Two brackets at the foot of a UV cabinet's door hold it magnetically, both shut and folded open. Both are the same, so we need 1,200 a year for 600 cabinets.

The door leaf is 9 mm thick. Measure from its lower inner corner.

- Leaf: two M5 clearance holes, 34 mm apart and 15 mm up. The bracket sits on the outer face, and only nuts may show inside.
- Shut: the leaf's foot leans 9° toward the user, and the corner is 1.7 mm in front of an upright apron. Behind the apron a steel keeper, 50 mm long, spans 4 to 16 mm below the corner. The bracket carries a 50 x 10 x 1 mm magnet facing it, parallel to the apron, with 0.5 to 1 mm of air.
- Open: the bracket's upper edge, 30 mm up the leaf, stops against an aluminium hood. A magnet behind the hood's skin must hold it there with 10 N.

People also open the door by this bracket, with up to 25 N. It is wiped with detergent and ethanol.

The hood's magnet can only hold the door if the bracket itself is magnetic, so I use 2 mm DC01 steel. It is laser cut and folded into a Z with two bends, then powder coated against rust from wet wiping.

The upper flange covers the leaf's lowest 30 mm, and its top edge meets the hood. Two 5 mm holes take pressed-in M5 studs, so only nuts show inside.

The step passes 2 mm below the leaf's edge, which keeps that edge clear of the 2 mm inside radius. The second bend is 81° instead of 90°, so the tab stands upright when the leaning door is shut. Its face is 1.8 mm from the apron, and the 1 mm magnet leaves 0.8 mm of air. The tab is flat for 10.6 mm, enough for the 10 mm magnet, and the 52 mm width covers its length.

A 25 N pull at the tab's tip acts 31 mm from the studs. Across the holes the stress is 25 x 31 / (42 x 2² / 6) = 28 MPa, far below DC01's yield of at least 140 MPa.

Hands grip the bracket at its four corners, and square ones could scratch a finger or tear a glove. So the corners have a 1 mm radius, which leaves 52 - 2 x 1 = 50 mm of straight edge at the tab's tip, just the magnet's length. All edges are deburred before coating.

The model, in CadQuery:

```python
"""Magnet bracket. Lies on the lower leaf's outside and steps under its edge to the apron.

The origin is on the leaf's inner face, 314 mm up from its lower inner corner and midway between the studs; y runs up the leaf, z outward.
"""

import math
import cadquery as cq
from cadquery.selectors import NearestToPointSelector as Nearest

STEEL = 2
PANE, LINER = 6, 3
GLAZING = PANE + LINER
WALL_LEAN = 9
LOWER_H = 314
CATCH_L = 52
CATCH_H = 30
CATCH_TAB = 12
CATCH_STUD = (17, 15)
CORNER_R = 1  # for hands; the tab's tip stays straight along the 50 mm magnet

lean = math.radians(WALL_LEAN)
knee = (-LOWER_H - 2 * STEEL, -0.5)  # the tab's inner face, upright when shut
toe = (knee[0] - CATCH_TAB * math.cos(lean), knee[1] - CATCH_TAB * math.sin(lean))
step = knee[0] + STEEL

# Section of bent sheet, as (y, z): the near face and the far face, one thickness apart
near = [
    (CATCH_H - LOWER_H, GLAZING),
    (step, GLAZING),
    (step, knee[1] + STEEL * math.tan(lean)),
    toe,
]
far = [
    (CATCH_H - LOWER_H, GLAZING + STEEL),
    (knee[0], GLAZING + STEEL),
    (knee[0], near[2][1] + STEEL * math.cos(lean) / (1 + math.sin(lean))),
    (toe[0] - STEEL * math.sin(lean), toe[1] + STEEL * math.cos(lean)),
]

result = (
    cq.Workplane("YZ")
    .polyline(far + near[::-1])
    .close()
    .extrude(CATCH_L / 2, both=True)
    # outside of the two bends, then inside
    .edges(Nearest((0, *far[1])) + Nearest((0, *near[2])))
    .fillet(2 * STEEL)
    .edges(Nearest((0, *near[1])) + Nearest((0, *far[2])))
    .fillet(STEEL)
    # the four corners, at the ends of the section; all edges are deburred before coating
    .faces(Nearest((0, *near[0])) + Nearest((0, *toe)))
    .edges("#X")
    .fillet(CORNER_R)
    .copyWorkplane(cq.Workplane("XY", origin=(0, CATCH_STUD[1] - LOWER_H, GLAZING + STEEL)))
    .pushPoints([(-CATCH_STUD[0], 0), (CATCH_STUD[0], 0)])
    .hole(5)  # for clinch studs M5
)
```
